- Fixes a camera housing to the end of a tilt shaft, and keeps rain out of the housing there.
- Datum: the inner face of the housing's 3 mm wall, on the shaft's axis.
- Shaft: 19.98 mm, hollow for cables. It passes a 20.5 mm hole in the wall and ends 14 mm inside. A flat 0.5 mm deep and 6 mm long is centred at 9.5 mm, reached from the housing's open rear end.
- Wall: three countersunk M3 x 10 screws from outside, on a 33 mm circle.
- Room: the camera stands 15 mm from the datum. A stop screw's tip comes through the wall 32 mm off the axis.
- Load: 1.1 Nm either way in use, up to 8 Nm if one camera is struck, when the tilt drive slips.
- Outdoors, -20 to +40 C.
- 200 a year.

Two leaks must be closed, along the shaft and through the wall's holes, within 15 mm of depth. A ring turned from 6061-T6 bar, 45 mm across and 14 mm long, does both.

A groove in the 20.02 mm bore squeezes a 20 x 2.5 mm O-ring on the shaft by 14%. A rebate 1.15 mm deep round the face squeezes a 40 x 1.5 mm O-ring on the wall by 23%. That ring lies outside the three M3 holes. The holes are blind and 10 mm deep, so their screws can't leak into the housing.

One M4 set screw at 9.5 mm bears on the shaft's flat. In use, 1.1 Nm over the 1.25 mm half width of its tip is about 880 N. A blow at 8 Nm would ask 6,400 N; whether the screw holds that has to be tested.

The model, in FreeCAD:

```python
"""Camera hub. One O-ring seals it on the shaft, another on the housing's wall, outside its blind screw holes."""

from math import cos, radians, sin

import FreeCAD as App
import Part
from FreeCAD import Vector

HUB_SCREWS = 33
CHEEK_GLAND = 24.3
CAMERA_HUB_L = 14
CAMERA_HUB_SCREW = 9.5
HUB_GLAND = (1.8, 5)
HUB_REBATE = 1.15
UP = Vector(0, 0, 1)
ASTERN = Vector(-1, 0, 0)


def ring(diameter, count, start=0):
    return [(diameter / 2 * cos(radians(start + 360 * k / count)), diameter / 2 * sin(radians(start + 360 * k / count))) for k in range(count)]


def rods(points, way, diameter, length):
    """Cylinders that start at the points: added they are bosses, cut they are holes."""
    return [Part.makeCylinder(diameter / 2, length, at, way) for at in points]


def at_z(points, z):
    return [Vector(x, y, z) for x, y in points]


def turned(profile):
    """A profile of (radius, z) revolved about z."""
    points = [Vector(r, 0, z) for r, z in profile]
    face = Part.Face(Part.makePolygon(points + points[:1]))
    return face.revolve(Vector(0, 0, 0), UP, 360)


(near, far), end, bore, gland = HUB_GLAND, CAMERA_HUB_L, 10.01, CHEEK_GLAND / 2
hub = turned([(10.5, 0), (20, 0), (20, HUB_REBATE), (22.5, HUB_REBATE), (22.5, end), (bore, end), (bore, far), (gland, far), (gland, near), (bore, near), (bore, 0.5)])
hub = hub.cut(rods(at_z(ring(HUB_SCREWS, 3), 0), UP, 3, 10) + rods([Vector(0, 0, CAMERA_HUB_SCREW)], ASTERN, 4, 25))

result = hub
Part.show(result)
```
